This is the frame and cylinder of a pneumatic two-finger gripper, 20,000 a year, at up to 0.7 MPa. From the base centre, z up and x along the finger travel, it guides a 19.9 mm piston, whose bumper stops at z = 33, and its 10.9 mm rod with an 11 x 15 x 2.8 seal. A 20.92 mm cap fills z = 4 to 8.8 on a 1 mm retaining ring. Two levers, 9.6 mm wide, turn on 3.96 mm shafts at x = ±14, z = 49.5. M3 x 5 set screws, driven from the top at (±14, -8), lock the shafts. A finger guide sits at z = 58 on M3 bolts at (±18, ±9.7) and 3 mm pins at (±12, 9). Brackets use M5 at x = ±15, z = 36 on both broad faces; y = ±9.3, z = 43 on one narrow side; (16, 8.4) and (-16, -8.4) below, with a 21 mm spigot 2.5 mm high and a 4 mm pin at (-16, 7.5). It takes M5 air fittings and 4 mm round or square switches, within 70 x 32 mm.

The switches need long undercut grooves, so I extrude the section in 6063-T6 and saw it to 58 mm. At 42 x 27.6 mm it leaves 1.06 mm between the cap's seat and the round grooves: 0.7 x 10.5/1.06 = 7 MPa.

Everything on the cylinder axis is bored in one clamping. A wall from z = 33 to 41.8 holds the rod seal. Above it, a 10 mm pocket runs out through both narrow sides, so that levers can enter there. The 21 mm recess for the spigot carries on as the cap's seat, and 30 degree cones lead the seals in. The lower port opens into a 20.6 mm relief, so its edge can't cut the piston seal.

Each shaft hole ends on a shoulder with a 3.5 mm push-out hole behind. Hard anodising gives the bore its running surface; the seat is bored 0.05 mm over 21 to allow for it.

The model, in CadQuery:

```python
"""Body."""

import math
import cadquery as cq

CORE = {2: 1.6, 3: 2.5, 4: 3.3, 5: 4.2}
DRILL_POINT = 140
MOUTH = 0.3
REAM_STOCK, REAM_CLEAR = 0.2, 0.6  # a blind reamed hole is drilled so much smaller and deeper
LEAD_ANGLE = 30  # lead-in cones that a seal passes
LEAD = math.tan(math.radians(LEAD_ANGLE))
HARD_COAT = 0.025  # hard anodising; half of it grows outward, so that it closes a bore by this much
BODY_W, BODY_T, BODY_H, BODY_R = 42, 27.6, 58, 1
LAND_DROP, LEDGE_X, LIP_R = 0.3, 8.9, 0.2  # the centre land, and a ledge outside each groove, lie below the mounting faces
GROOVE_X, GROOVE_Y, GROOVE_D, GROOVE_MOUTH = 7.1, 11.7, 4.2, 3  # for 4 mm round cylinder switches
SLOT_FLOOR, SLOT_STEP, SLOT_W, SLOT_MOUTH, SLOT_R = 12, 16.5, 6.2, 5, 0.25  # side slots for square switches
POCKET_W, POCKET_FLOOR, POCKET_EDGE = 10, 41.8, 0.3  # lever pocket
POCKET_LEAD, POCKET_LEAD_R = 0.5, 1  # round both side mouths, where the levers go in
BORE_D, BORE_TOP, ROD_HOLE_D, ROD_LEAD = 20, 33, 11, 0.3
RECESS_D, RECESS_H, RECESS_LEAD = 21, 3, 0.4  # locating recess 21 H9, which is also the cap's seat
SEAT_D, SEAT_TOP = RECESS_D + 2 * HARD_COAT, 8.1  # as bored; the coat brings it to the middle of H9
RING_GROOVE_D = 22
RING_GROOVE_W = 1.1
RING_RAMP_D = 21.8  # a ramp on the groove's unloaded flank leads the cap's seal out of it
RELIEF_D, RELIEF_TOP = 20.6, 11.3  # the lower airway opens in here, clear of the piston's seal on its way in
ROD_SEAL_Z, ROD_GROOVE_D, ROD_GROOVE_W = 34, 15, 3.2  # JIS B 2401 groove P11
MOUNT = 5
FACE_X = 15
FACE_Z = 36
BASE_HOLES, BASE_THREAD, BASE_DRILL = [(16, 8.4), (-16, -8.4)], 11.2, 13.5  # for 10 of screw
LOCATOR, LOCATOR_D, LOCATOR_DEPTH = (-16, 7.5), 4, 4  # for an ISO 2338 pin
SIDE_Y, SIDE_Z, SIDE_THREAD, SIDE_DRILL = 9.3, 43, 9.2, 11  # for 8 of screw
OPEN_PORT, CLOSE_PORT = (7.5, 10), (-7.5, 30)  # y and z on the left side
PORT_THREAD, PORT_DRILL, AIRWAY_D, AIRWAY_DEPTH = 5.5, 7.2, 2, 16
PIVOT_X, PIVOT_Z, PIVOT_D = 14, 49.5, 4
SHAFT_SEAT, PUSH_HOLE_D = 26.8, 3.5  # each shaft stops on a shoulder, and is pushed out from the back
BOLT = 3
BOLT_X = 18
BOLT_Y = 9.7
BOLTS = [(x, y) for x in (-BOLT_X, BOLT_X) for y in (-BOLT_Y, BOLT_Y)]
BOLT_THREAD = 6.6
BOLT_DRILL = 8
DOWEL_X = 12
DOWEL_Y = 9
DOWEL_D = 3
DOWEL_SEAT_D = 2.97
DOWEL_SEAT = 3.5
DOWELS = [(x, DOWEL_Y) for x in (-DOWEL_X, DOWEL_X)]
SET_SCREW = 3
SET_SCREW_Y = -8
SET_THREAD = 8.2
SET_DRILL = 9.5
SET_SCREWS = [(x, SET_SCREW_Y) for x in (PIVOT_X, -PIVOT_X)]


def hole(*steps, mouth=MOUTH, point=True):
    """The room of a hole that runs down from z = 0: a chamfered mouth, steps of (diameter, depth), a drill's point."""
    radius = steps[0][0] / 2
    outline, top = [(0, 0)] + [(radius + mouth, 0)] * (mouth > 0), mouth
    for diameter, depth in steps:
        outline += [(diameter / 2, -top), (diameter / 2, -depth)]
        top = depth
    cone = steps[-1][0] / 2 / math.tan(math.radians(DRILL_POINT / 2)) if point else 0
    outline.append((0, -top - cone))
    return cq.Workplane("XZ").polyline(outline).close().revolve(360, (0, 0, 0), (0, 1, 0))


def tapped(size, thread_depth, drill_depth, mouth=MOUTH):
    return hole((size, thread_depth), (CORE[size], drill_depth), mouth=mouth)


def facing(room, normal, *points):
    """The room of a hole, set at points on a face that looks along normal."""
    places = [cq.Plane(origin=point, normal=normal).location for point in points]
    return cq.Workplane().newObject([room.val().moved(place) for place in places])


def body_profile():
    """The outer block with its ledges, switch grooves and side slots, over the full height."""
    ledges = (
        cq.Workplane()
        .polyline([
            (-LEDGE_X - LAND_DROP, BODY_T / 2), (LEDGE_X + LAND_DROP, BODY_T / 2),
            (LEDGE_X, BODY_T / 2 - LAND_DROP), (-LEDGE_X, BODY_T / 2 - LAND_DROP),
        ])
        .close()
        .extrude(BODY_H)
        .mirror("XZ", union=True)
    )
    groove_mouths = (
        cq.Workplane().rarray(2 * GROOVE_X, BODY_T, 2, 2).rect(GROOVE_MOUTH, BODY_T - 2 * GROOVE_Y).extrude(BODY_H)
    )
    grooves = cq.Workplane().rarray(2 * GROOVE_X, 2 * GROOVE_Y, 2, 2).circle(GROOVE_D / 2).extrude(BODY_H)
    slots = cq.Workplane().rarray(SLOT_FLOOR + SLOT_STEP, 1, 2, 1).rect(SLOT_STEP - SLOT_FLOOR, SLOT_W).extrude(BODY_H)
    slot_mouths = cq.Workplane().rarray(BODY_W, 1, 2, 1).rect(BODY_W - 2 * SLOT_STEP, SLOT_MOUTH).extrude(BODY_H)
    return (
        cq.Workplane()
        .rect(BODY_W, BODY_T)
        .extrude(BODY_H)
        .edges("|Z")
        .fillet(BODY_R)
        .cut(ledges)
        .cut(groove_mouths)
        .cut(grooves)
        .cut(slots)
        .cut(slot_mouths)
        .edges("|Z")
        .filter(lambda e: abs(e.Center().x) < LEDGE_X - LIP_R and abs(e.Center().y) > BODY_T / 2 - 1.1 * LAND_DROP)
        .fillet(LIP_R)
        .edges("|Z")
        .filter(lambda e: abs(e.Center().y) < SLOT_W)
        .fillet(SLOT_R)
    )


def cylinder_outline():
    """Radius and height along the recess, the relief, the bore and the rod hole, from the base up."""
    seat, relief, bore, rod = SEAT_D / 2, RELIEF_D / 2, BORE_D / 2, ROD_HOLE_D / 2
    return [
        (seat + RECESS_LEAD, 0), (seat, RECESS_LEAD / LEAD), *ring_groove_outline(), (seat, SEAT_TOP),
        (relief, SEAT_TOP + (seat - relief) / LEAD), (relief, RELIEF_TOP),
        (bore, RELIEF_TOP + (relief - bore) / LEAD), (bore, BORE_TOP),
        (rod + ROD_LEAD, BORE_TOP), (rod, BORE_TOP + ROD_LEAD / LEAD),
        (rod, ROD_SEAL_Z), (ROD_GROOVE_D / 2, ROD_SEAL_Z),
        (ROD_GROOVE_D / 2, ROD_SEAL_Z + ROD_GROOVE_W), (rod, ROD_SEAL_Z + ROD_GROOVE_W), (rod, BODY_H),
    ]


def ring_groove_outline():
    """Radius and height along the retaining ring's groove and the ramp behind it."""
    root, ramp, seat, top = RING_GROOVE_D / 2, RING_RAMP_D / 2, SEAT_D / 2, RECESS_H + RING_GROOVE_W
    return [(seat, RECESS_H), (root, RECESS_H), (root, top), (ramp, top), (seat, top + (ramp - seat) / LEAD)]


base_thread = tapped(MOUNT, BASE_THREAD, BASE_DRILL)
side_thread = tapped(MOUNT, SIDE_THREAD, SIDE_DRILL)
face_thread = hole((MOUNT, BODY_T / 2), point=False)
shaft_holes = {-1: hole((PIVOT_D, SHAFT_SEAT), point=False), 1: hole((PUSH_HOLE_D, BODY_T - SHAFT_SEAT), point=False)}
locator = hole((LOCATOR_D, LOCATOR_DEPTH), (LOCATOR_D - REAM_STOCK, LOCATOR_DEPTH + REAM_CLEAR))
port = tapped(MOUNT, PORT_THREAD, PORT_DRILL)
airway = hole((AIRWAY_D, AIRWAY_DEPTH), mouth=0)
bolt_thread = tapped(BOLT, BOLT_THREAD, BOLT_DRILL)
set_thread = tapped(SET_SCREW, SET_THREAD, SET_DRILL)
dowel_seat = hole((DOWEL_SEAT_D, DOWEL_SEAT), (DOWEL_D - REAM_STOCK, DOWEL_SEAT + REAM_CLEAR))

body = body_profile()

# Lever pocket, open at both narrow sides
pocket = (
    cq.Workplane("YZ")
    .polyline([
        (-POCKET_W / 2, POCKET_FLOOR), (POCKET_W / 2, POCKET_FLOOR),
        (POCKET_W / 2, BODY_H - POCKET_EDGE), (POCKET_W / 2 + POCKET_EDGE, BODY_H),
        (-POCKET_W / 2 - POCKET_EDGE, BODY_H), (-POCKET_W / 2, BODY_H - POCKET_EDGE),
    ])
    .close()
    .extrude(BODY_W / 2, both=True)
)
body = body.cut(pocket)
pocket_mouth = cq.Sketch().rect(POCKET_W + 2 * POCKET_LEAD, BODY_H).vertices().fillet(POCKET_LEAD_R)
for side in (-1, 1):
    inward = cq.Plane(
        origin=(side * BODY_W / 2, 0, POCKET_FLOOR - POCKET_LEAD + BODY_H / 2),
        xDir=(0, -side, 0),
        normal=(-side, 0, 0),
    )
    body = body.cut(cq.Workplane(inward).placeSketch(pocket_mouth).extrude(1.5 * POCKET_LEAD, taper=45))

# Cylinder with the grooves of the retaining ring and the rod seal
cylinder = (
    cq.Workplane("XZ")
    .polyline([(0, 0), *cylinder_outline(), (0, BODY_H)])
    .close()
    .revolve(360, (0, 0, 0), (0, 1, 0))
)
body = body.cut(cylinder)

# Base
body = body.cut(facing(base_thread, (0, 0, -1), *[(x, y, 0) for x, y in BASE_HOLES]))
body = body.cut(facing(locator, (0, 0, -1), (*LOCATOR, 0)))

# Broad faces
for side in (-1, 1):
    body = body.cut(facing(face_thread, (0, side, 0), *[(x, side * BODY_T / 2, FACE_Z) for x in (-FACE_X, FACE_X)]))
    body = body.cut(
        facing(shaft_holes[side], (0, side, 0), *[(x, side * BODY_T / 2, PIVOT_Z) for x in (-PIVOT_X, PIVOT_X)])
    )

# Narrow sides: mounting threads on the right, air ports on the left
body = body.cut(facing(side_thread, (1, 0, 0), *[(BODY_W / 2, y, SIDE_Z) for y in (-SIDE_Y, SIDE_Y)]))
for room in (port, airway):
    body = body.cut(facing(room, (-1, 0, 0), (-BODY_W / 2, *OPEN_PORT), (-BODY_W / 2, *CLOSE_PORT)))

# Top
for room, places in ((bolt_thread, BOLTS), (set_thread, SET_SCREWS), (dowel_seat, DOWELS)):
    body = body.cut(facing(room, (0, 0, 1), *[(x, y, BODY_H) for x, y in places]))

result = body
```
